Two upright side plates, 190 mm apart, carry the pins of a lifting arm's two parallel links. Take the lower pin as datum, with x toward the load. The upper pin is 200 mm above it. Each pin sits in a cap with a 52 mm spigot, an 88 mm flange and four M6 screws on a 68 mm circle. The plate is welded to a round flange 247 mm below the datum. Two cross bars, 64 × 20 mm in section, are welded between the plates as end stops: one centred at (-92, -12) and tilted 45 degrees, one at (-162, 365) and tilted 24. Each plate takes 7.5 kN down and 5 kN forward at the upper pin, 5 kN backward at the lower, and up to 10 kN from a bar. When the load is swung out to the side, the arm's twist of up to 2 kN m adds about 5 kN down at each pin of one plate and takes as much off the other's. Yearly need: 80, painted, indoors.

Nearly all the load lies in the plate's own plane, even the twist, which presses one plate down and lifts the other. So a flat S355 profile does the job, and at 80 a year laser cutting needs no tooling.

I choose 18 mm. It gives the cap's spigot a long seat: with the twist, hypot(7.5 + 5, 5) = 13.5 kN over 52 × 18 mm is only 14 MPa. The body is 160 mm wide. In front it ends 50 mm above the upper pin, 6 mm beyond the cap's flange.

Two lobes of 42 mm radius at the back reach out to the stop bars. A bar's corner lies 33.5 mm from its centre, so there is a rim to weld on; the top is cut level at 392 mm, still above the upper bar.

Three windows, one of 80 mm and two of 64, take out about 1.6 kg where little load flows. The pin seats are bored after welding, both plates in line, because welding would pull finished holes out of line.

CAD program (FreeCAD, mm):

```python
"""Turret plate."""

import FreeCAD as App
import Part
from FreeCAD import Vector
from math import cos, radians, sin, sqrt

LIFT_LOW = -24
LIFT_HIGH = 45
FLANGE_T = 20
TURRET_JOINT = 2075
TURRET_T = 18
TURRET_W = 160
LOWER_PIN_Z = 2342
PIN_SPACING = 200
TURRET_BROW, TURRET_LOBE, TURRET_H, TURRET_WINDOWS = 50, 42, 639, ((80, 0, 100), (64, 0, -84), (64, -82, 292))  # windows: diameter and place
STOP_BAR_T = 20
STOP_BAR_AT = 215
LIFT_BUFFER_H = 30
CAP_CIRCLE = 68
CAP_SCREWS = 4
CAP_SPIGOT_D = 52
TAIL_FLAT = 45
TURRET_Z = TURRET_JOINT + FLANGE_T
STOP_SEATS = [App.Placement(Vector(), App.Rotation(Vector(0, 1, 0), -angle) * App.Rotation(Vector(1, 0, 0), turn))
              * App.Placement(Vector(-STOP_BAR_AT, 0, TAIL_FLAT + LIFT_BUFFER_H), App.Rotation())
              for angle, turn in ((LIFT_HIGH, 180), (LIFT_LOW, 0))]


def polar(radius, angle):
    return radius * cos(radians(angle)), radius * sin(radians(angle))


def circle_of(diameter, angles):
    return [polar(diameter / 2, angle) for angle in angles]


def evenly(count, first=0):
    return [first + 360 * k / count for k in range(count)]


CAP_HOLES = circle_of(CAP_CIRCLE, evenly(CAP_SCREWS, 45))
PIN_HOLES = [(0, 0), (0, PIN_SPACING)]
CHEEK_SCREWS = [(x + u, y + v) for x, y in PIN_HOLES for u, v in CAP_HOLES]


def rim(lobe, angle):
    return lobe + Vector(*polar(TURRET_LOBE, angle), 0)


def rim_entry(lobe, corner, angle):
    """Where the line from the corner to the rim at this angle first meets the lobe."""
    end = rim(lobe, angle)
    along = (end - corner).normalize()
    return end - along * (2 * (end - lobe).dot(along))


def make_turret_plate():
    """Its origin is the lower link's pin; the two lobes at its back carry the stop bars."""
    foot, half = TURRET_Z - LOWER_PIN_Z, TURRET_W / 2
    top = foot + TURRET_H
    bars = [seat.multVec(Vector(0, 0, STOP_BAR_T / 2)) for seat in STOP_SEATS]
    low, high = [Vector(bar.x, PIN_SPACING + bar.z, 0) for bar in bars]

    # the sloping brow and the high lobe both end at the flat top
    brow = Vector(half, PIN_SPACING + TURRET_BROW, 0)
    slope = rim(high, 56) - brow
    top_front = brow + slope * ((top - brow.y) / slope.y)
    top_back = Vector(high.x - sqrt(TURRET_LOBE**2 - (top - high.y)**2), top, 0)

    above = Vector(-half, low.y + 2 * TURRET_LOBE, 0)
    below = Vector(-half, low.y - 2 * TURRET_LOBE, 0)
    low_start = rim_entry(low, above, 143)
    low_end = rim_entry(low, below, 217)

    front = Part.makePolygon([low_end, below, Vector(-half, foot, 0), Vector(half, foot, 0), brow, top_front, top_back])
    high_lobe = Part.Arc(top_back, rim(high, 180), rim(high, 220)).toShape()
    back = Part.makePolygon([rim(high, 220), Vector(-half, PIN_SPACING, 0), above, low_start])
    low_lobe = Part.Arc(low_start, rim(low, 180), low_end).toShape()
    outline = Part.Wire(front.Edges + [high_lobe] + back.Edges + [low_lobe])
    plate = Part.Face(outline).extrude(Vector(0, 0, TURRET_T))

    holes = list(TURRET_WINDOWS)
    holes += [(CAP_SPIGOT_D, x, y) for x, y in PIN_HOLES]
    holes += [(6, x, y) for x, y in CHEEK_SCREWS]
    return plate.cut([Part.makeCylinder(diameter / 2, TURRET_T + 2, Vector(x, y, -1)) for diameter, x, y in holes])


result = make_turret_plate()
Part.show(result)
```
